- The non-turning half of a model helicopter's swashplate: three servos push it, and it passes their movement through a bearing to the turning half.
- Datum: ring axis, z = 0 in the plane of the three link balls.
- Ball centres: 40.5 mm radius, 120 degrees apart, one at the rear. Each ball's seat is 5 mm inside its centre.
- Studs point inward: M2.5 x 3 at the two front balls; at the rear an M3 pin with 3 mm of thread after a 1 mm relief.
- Bearing 25 x 32 x 4 mm, from z = −11.5 to −7.5, pushed and pulled along its axis.
- Each ball takes up to 83 N up or down.
- Link ends on the turning half reach down to z = −5 at 24 mm radius. Its followers sweep out to about 30.5 mm above z = −3.
- 1,000 a year.

The bearing sits well below the balls, so the part is a small ring with three arms that turn up into lugs. It is turned and bored from 6061-T6, milled to three arms, tapped in a jig and anodised.

The ring is 39 mm across, 3.5 mm thick round the bearing. A lip above holds the bearing one way. Three screws from below hold it the other way, their heads overlapping its outer ring by about 0.5 mm.

The arms are 8 mm wide. Their tops stay at z = −5.5 out to 28.5 mm radius, below the link ends, and then step up. The lugs' inner faces are at 31.5 mm, outside the followers.

The arm is thinnest at that step, 3.05 mm square to its sloping underside. There 83 N x 12 mm gives about 80 MPa, against a yield near 240.

The lugs are 4 mm thick and tapped through, M2.5 in front and M3 at the rear.

CAD program (FreeCAD, mm):

```python
"""Lower ring."""

import math
import FreeCAD as App
import Part
from FreeCAD import Vector

PRESS = 0.01
BALL_H = 5
STUD = 2.5
LOWER_BALL_R = 40.5
RETAINER_R = 18.3
LUGS, LUG_W, LUG_T, LUG_TOP = (-30, -150, 90), 8, 4, 3
PIN_STUD = 3
LUG_R = LOWER_BALL_R - BALL_H
LOWER_RING = [(16 - PRESS / 2, -11.5), (25, -11.5), (LUG_R, -4.5), (LUG_R, LUG_TOP), (LUG_R - LUG_T, LUG_TOP), (LUG_R - LUG_T, -3.5), (LUG_R - 7, -3.5),
              (LUG_R - 7, -5.5), (15, -5.5), (15, -7.5), (16 - PRESS / 2, -7.5)]
Z = Vector(0, 0, 1)


def bore(at, way, d, depth):
    """A plain hole from a point on the face, along a direction."""
    return Part.makeCylinder(d / 2, depth, at, way)


def turned(profile):
    """A solid turned about z."""
    points = [Vector(r, 0, z) for r, z in profile]
    return Part.Face(Part.makePolygon(points + points[:1])).revolve(Vector(), Z, 360)


def polar(radius, angle, z=0):
    return Vector(radius * math.cos(math.radians(angle)), radius * math.sin(math.radians(angle)), z)


plan = Part.makeCylinder(19.5, 30, Vector(0, 0, -15)).rotated(Vector(), Z, LUGS[0])
arm = Part.makeBox(40, LUG_W, 30, Vector(0, -LUG_W / 2, -15))
plan = plan.fuse([arm.rotated(Vector(), Z, angle) for angle in LUGS]).removeSplitter()
# the upright edges where the arms leave the disc
corners = [e for e in plan.Edges
           if abs(e.CenterOfMass.z) < 1 and math.hypot(e.CenterOfMass.x, e.CenterOfMass.y) < 20]
plan = plan.makeFillet(5, corners)

plate = turned(LOWER_RING).common(plan)
for angle in LUGS:
    plate = plate.cut(bore(polar(LUG_R, angle), polar(-1, angle), PIN_STUD if angle == LUGS[2] else STUD, LUG_T + 1))
    plate = plate.cut(bore(polar(RETAINER_R, angle, -15), Z, 3, 30))

result = plate.removeSplitter()
Part.show(result)
```
